This work surface keeps milk and water off the drives on the right of a benchtop analyser. It is wiped daily. 300 a year.

Datum: machine centre, x right, y back; heights from the base plate.
- Support: five M4 posts, 70 high, at (-60, -250), (265, -250), (-12, 72), (290, 120), (130, 235).
- A cold well, rim 304 across, rises at (118, -110).
- A turning collar, 30 across, rises at (75, 114).
- A round cover, 268 across, lies at (-135, 185). Its tail, x -215 to -55, runs to the rear.
- Needle and paddle dip into wash wells at (-45, 33) and (31, 185).
- Keep clear of a ram drive (x below -73, y -9 to 98), a mixer (x below 62, y above 284) and an electronics box (x above 166, y above 268).
- Room: x -102 to 321, y -300 to 341, top below 79. On the right, a foot of the hood swings up past the edge.

A panel of 416 x 620 mm with one good face suits vacuum forming: 300 a year need only a one-sided tool. ABS, 3 mm thick, takes daily wiping. The rim turns down 14 mm with 4° of draft, which stiffens the sheet and lets it leave the tool.

The rims' top lies 78 above the plate, the field between them 76. At each post a dimple 3 deep brings the sheet down from the field to the 70 mm support and sinks the screw head below the surface.

Openings are routed after forming. The well has 1.5 mm of clearance all round, the collar 2 and the round cover 1. The needle's opening is a 16 x 26 slot along its swing; the paddle's is a 16 mm hole. Notches in the edges clear ram, mixer and electronics.

The open field is sunk by 2 mm, and a rim 8 mm wide stays at full height round every opening and along every edge and notch. Ahead of the well the deck is only 18.5 mm wide; two rims would leave a groove of 2.5, so 120 mm of that strip stay at full height. The narrowest strip, between the needle's opening and the ram's notch, is about 12 mm wide and stays at full height too.

The rims are there to keep a spill off the drives: a flat top, or a hollow that runs up to the well, would lead it to the open 1.5 mm gap there and hold none of it. The field, over 110 000 mm², holds 0.22 L on a level bench; a lean of 2 mm over the deck's length costs about half of it. Only what exceeds what the field then holds, or lands on a rim or on a strip at full height, can still reach a gap. As the pool also stands over the post holes, a soft washer 0.5 thick lies under each screw head; head and washer, 2.7 high in dimples 3 deep, stay below the field.

The part in FreeCAD (millimetres):

```python
"""Right deck. x and y are the brief's; z = 240 is the top of the base plate, from which the brief counts heights."""

import math
import FreeCAD as App
import Part
from FreeCAD import Vector

M4 = 4.5


def tan(degrees):
    return math.tan(math.radians(degrees))


def polar(r, degrees, about=(0, 0)):
    return about[0] + r * math.cos(math.radians(degrees)), about[1] + r * math.sin(math.radians(degrees))


def outline(oblong, z, by=0):
    """The wire of an oblong (u0, u1, v0, v1, corner radius) at height z, grown by so much."""
    u0, u1, v0, v1, r = oblong
    u0, u1, v0, v1, r = u0 - by, u1 + by, v0 - by, v1 + by, r + by
    up = Vector(0, 0, 1)
    return Part.Wire([
        Part.makeLine(Vector(u0 + r, v0, z), Vector(u1 - r, v0, z)),
        Part.makeCircle(r, Vector(u1 - r, v0 + r, z), up, 270, 360),
        Part.makeLine(Vector(u1, v0 + r, z), Vector(u1, v1 - r, z)),
        Part.makeCircle(r, Vector(u1 - r, v1 - r, z), up, 0, 90),
        Part.makeLine(Vector(u1 - r, v1, z), Vector(u0 + r, v1, z)),
        Part.makeCircle(r, Vector(u0 + r, v1 - r, z), up, 90, 180),
        Part.makeLine(Vector(u0, v1 - r, z), Vector(u0, v0 + r, z)),
        Part.makeCircle(r, Vector(u0 + r, v0 + r, z), up, 180, 270),
    ])


def slot(width, length, at, angle, z, by=0):
    """The wire of a round-ended slot at height z, grown by so much."""
    r, half = width / 2 + by, (length - width) / 2
    up = Vector(0, 0, 1)
    wire = Part.Wire([
        Part.makeLine(Vector(-half, -r, 0), Vector(half, -r, 0)),
        Part.makeCircle(r, Vector(half, 0, 0), up, -90, 90),
        Part.makeLine(Vector(half, r, 0), Vector(-half, r, 0)),
        Part.makeCircle(r, Vector(-half, 0, 0), up, 90, 270),
    ])
    wire.rotate(Vector(0, 0, 0), up, angle)
    wire.translate(Vector(at[0], at[1], z))
    return wire


def prism(wire, height):
    return Part.Face(wire).extrude(Vector(0, 0, height))


def rounded(solid, z, r):
    """The solid with its edges at height z rounded."""
    return solid.makeFillet(r, [e for e in solid.Edges if abs(e.CenterOfMass.z - z) < 0.01])


PLATE_TOP = 240
CAGE_XS = (166, 322)
CAGE_FRONT = 268
DISPENSER = (75, 114)
DISPENSER_REACH = 145
DISPENSER_ANGLE = 214
COLLAR_D = 30
INCUBATOR = (-135, 185)
SLOT_R = 106
TRAVERSE_STROKE = 60
MIXER_WASH = (INCUBATOR[0] + SLOT_R + TRAVERSE_STROKE, INCUBATOR[1])
CAROUSEL = (118, -110)
WELL_RIM_R = 152
DECK_TOP, DECK_WALL, DECK_EDGE_R, DECK_DRAFT, DECK_X, DECK_YS, STANDOFF_H = 318, 3, 4, 4, 318, (-282, 338), 70
DECK_SEAT = PLATE_TOP + STANDOFF_H + DECK_WALL
RIGHT_DECK_EDGE = -98
RIGHT_DECK_LOW = 304
RIM, FIELD_DEEP = 8, 2  # the open field is sunk and holds a spill; the rims stay at full height
RIGHT_DECK_POSTS = [(-60, -250), (265, -250), (-12, 72), (290, 120), (130, 235)]
FIELD = (RIGHT_DECK_EDGE + RIM, DECK_X - RIM, DECK_YS[0] + RIM, DECK_YS[1] - RIM, 14)
FRONT_STRIP = (CAROUSEL[0] - 52, CAROUSEL[0] + 52, DECK_YS[0] - 8, -200, 5)  # ahead of the well two rims leave no room for a field
COVER_R = 134
COVER_TAIL = 80
DISPENSER_WASH = polar(DISPENSER_REACH, DISPENSER_ANGLE, DISPENSER)
RIGHT_DECK_CUTS = [
    (-120, -68, -20, 100, 5),
    (-120, INCUBATOR[0] + COVER_TAIL + 3, INCUBATOR[1], 360, 5),
    (-120, 62, 284, 360, 5),
    (CAGE_XS[0] - 3, 340, CAGE_FRONT - 3, 360, 5),
]
RIGHT_DECK_HOLES = [(2 * COVER_R + 2, [INCUBATOR]), (2 * WELL_RIM_R + 3, [CAROUSEL]), (COLLAR_D + 4, [DISPENSER]), (16, [MIXER_WASH]), (M4, RIGHT_DECK_POSTS)]
WASH_SLOT = (16, 26)


def sunk_field(depth):
    """What the field takes from the deck's top, between the rims. The rims' edges are drawn sharp; the sheet rounds them as it is formed."""
    top, rim = DECK_TOP - depth, RIM - depth * tan(45 / 2)
    grow = depth * tan(45 / 2)
    floor = top - FIELD_DEEP
    dip = Part.makeLoft([outline(FIELD, top, grow), outline(FIELD, floor, grow - FIELD_DEEP)], True, True)
    dip = rounded(dip, floor, 1 + depth)

    crown, foot = rim - 1, rim + FIELD_DEEP + 1  # 1 beyond the field's top and floor
    high, low = top + 1, floor - 1
    for shape in [*RIGHT_DECK_CUTS, FRONT_STRIP]:
        dip = dip.cut(Part.makeLoft([outline(shape, high, crown), outline(shape, low, foot)], True, True))
    for d, (at,) in RIGHT_DECK_HOLES[:-1]:  # the last are the posts' holes, which lie in the field under soft washers
        dip = dip.cut(Part.makeCone(d / 2 + foot, d / 2 + crown, high - low, Vector(at[0], at[1], low)))
    wash = [slot(*WASH_SLOT, DISPENSER_WASH, DISPENSER_ANGLE + 90, z, by) for z, by in ((high, crown), (low, foot))]
    return dip.cut(Part.makeLoft(wash, True, True))


def dimple(at, depth):
    """What a post's seat takes from the deck's top."""
    deep = DECK_TOP - DECK_SEAT
    r = 11 + depth * tan(45 / 2)
    floor = DECK_SEAT - depth
    return rounded(Part.makeCone(r - deep, r, deep, Vector(at[0], at[1], floor)), floor, 1 + depth)


def right_deck_body(depth):
    """The deck as a solid, depth under its skin: at the wall's depth it is the forming tool."""
    edges = (RIGHT_DECK_EDGE, DECK_X, *DECK_YS, 14)
    top = DECK_TOP - depth
    draft = (top - RIGHT_DECK_LOW) * tan(DECK_DRAFT)
    body = Part.makeLoft([outline(edges, RIGHT_DECK_LOW, -depth), outline(edges, top, -depth - draft)], True, True)
    body = rounded(body, top, DECK_EDGE_R - depth)
    body = body.cut(sunk_field(depth))
    for at in RIGHT_DECK_POSTS:
        body = body.cut(dimple(at, depth))
    return body


panel = right_deck_body(0).cut(right_deck_body(DECK_WALL))
height = DECK_TOP - RIGHT_DECK_LOW
for cut in RIGHT_DECK_CUTS:
    panel = panel.cut(prism(outline(cut, RIGHT_DECK_LOW), height))
for d, points in RIGHT_DECK_HOLES:
    for x, y in points:
        panel = panel.cut(Part.makeCylinder(d / 2, height, Vector(x, y, RIGHT_DECK_LOW)))
panel = panel.cut(prism(slot(*WASH_SLOT, DISPENSER_WASH, DISPENSER_ANGLE + 90, RIGHT_DECK_LOW), height))

result = panel.removeSplitter()
Part.show(result)
```
